Two upright members, 252 mm apart inside, carry the front of a 400 kg sweeper ahead of its cross wall; 300 are needed a year. Measure forward from the wall's front face and down from the deck's underside. The deck reaches 301 mm forward. The steering head stands 196 forward, held by two 6 mm plates between the members, with their tops 92 and 172 down. A 36 mm high bumper bar crosses 388 forward, centred 124 down. The front guard's stays, on the outer faces, take M8 bolts 340 and 364 forward, 355 down. An M10 spray nozzle sits 352 forward, 282 down, and a winch hook 18 mm thick must catch near it. The steered wheel sweeps a 170 mm radius about the head's axis, from 288 down. The guard may push back with 610 N on each member. It works in road spray.

A flat plate in the vertical plane is stiff in the direction in which wheel and guard push, so I laser-cut each member from 4 mm S235 and weld it in. The frame is painted after welding, since bare S235 would rust in the spray. Each member's body is 193 mm deep at the cross wall, which takes both head plates with room for their welds.

Only a 52 mm wide leg goes on down to the guard. It stays 130 mm ahead of the steering axis and 126 mm to the side, so 181 mm away, clear of the wheel's 170. With 610 N at the bolts, the leg bends most about 100 mm higher, where it starts to widen: 61 N m on 4 × 52² / 6 = 1,803 mm³ is 34 MPa.

A 30 mm tongue on the front edge reaches the bumper bar. The leg also takes the nozzle's 10.5 mm hole and a 22 mm eye for the hook, which leaves 15 mm of steel on either side.

The model, in FreeCAD:

```python
"""Web, seen from the side: x runs to the rear and y up from the floor. The cross wall's front face is at x = -704, the deck's underside at y = 538."""

import FreeCAD as App
import Part
from FreeCAD import Vector
from math import acos, sin, tan

SLOT_Z0 = 384
SLOT_Z1 = 444
SLOT_Z = (SLOT_Z0 + SLOT_Z1) / 2
PLATE_T = 4
FRONT_X = -700
DECK_Z = 538
BULKHEAD_X = FRONT_X - PLATE_T
DECK_NOSE = (-1005, 160)
TOW_EYE, TOW_EYES = 22, {"front": (-1056, 222), "rear": (60, 84)}  # for a winch or lashing hook; only the front one is in this part
WEB_X = -1082
WEB_Z = 345
LEG_X = -1030
LEG_Z = 164
WEB_TONGUE = -1091.9
GUARD_Z = 183
STAY_BOLTS = [(-1068, GUARD_Z), (-1044, GUARD_Z)]
NOZZLE_AT = (-1056, 256)


def contour(corners):
    """Lines through corners (x, y) or (x, y, radius)."""
    points, legs = [Vector(c[0], c[1], 0) for c in corners], []
    for k, (c, p) in enumerate(zip(corners, points)):
        if len(c) < 3 or not c[2]:
            legs.append((p, None, p))
            continue
        u, v = (points[k - 1] - p).normalize(), (points[(k + 1) % len(points)] - p).normalize()
        half = acos(u.dot(v)) / 2
        legs.append((p + u * (c[2] / tan(half)), p + (u + v).normalize() * (c[2] * (1 / sin(half) - 1)), p + v * (c[2] / tan(half))))
    edges = []
    for k, (a, m, b) in enumerate(legs):
        if m is not None:
            edges.append(Part.Arc(a, m, b).toShape())
        after = legs[(k + 1) % len(legs)][0]
        if (after - b).Length > 1e-6:
            edges.append(Part.LineSegment(b, after).toShape())
    return Part.Wire(edges)


def shape(corners):
    """The face inside contour(corners)."""
    return Part.Face(contour(corners))


def bores(diameter, points):
    """Cylinders for round holes through the plate."""
    return [Part.makeCylinder(diameter / 2, PLATE_T, Vector(x, y, 0)) for x, y in points]


web = shape([(BULKHEAD_X, DECK_Z), (DECK_NOSE[0], DECK_Z), (WEB_X, 445, 10), (WEB_X, SLOT_Z + 15), (WEB_TONGUE, SLOT_Z + 15), (WEB_TONGUE, SLOT_Z - 15), (WEB_X, SLOT_Z - 15),
             (WEB_X, LEG_Z, 8), (LEG_X, LEG_Z, 8), (LEG_X, 300, 40), (LEG_X + 45, WEB_Z, 40), (BULKHEAD_X, WEB_Z)]).extrude(Vector(0, 0, PLATE_T))
web = web.cut(bores(9, STAY_BOLTS) + bores(10.5, [NOZZLE_AT]) + bores(TOW_EYE, [TOW_EYES["front"]]))

result = web
Part.show(result)
```
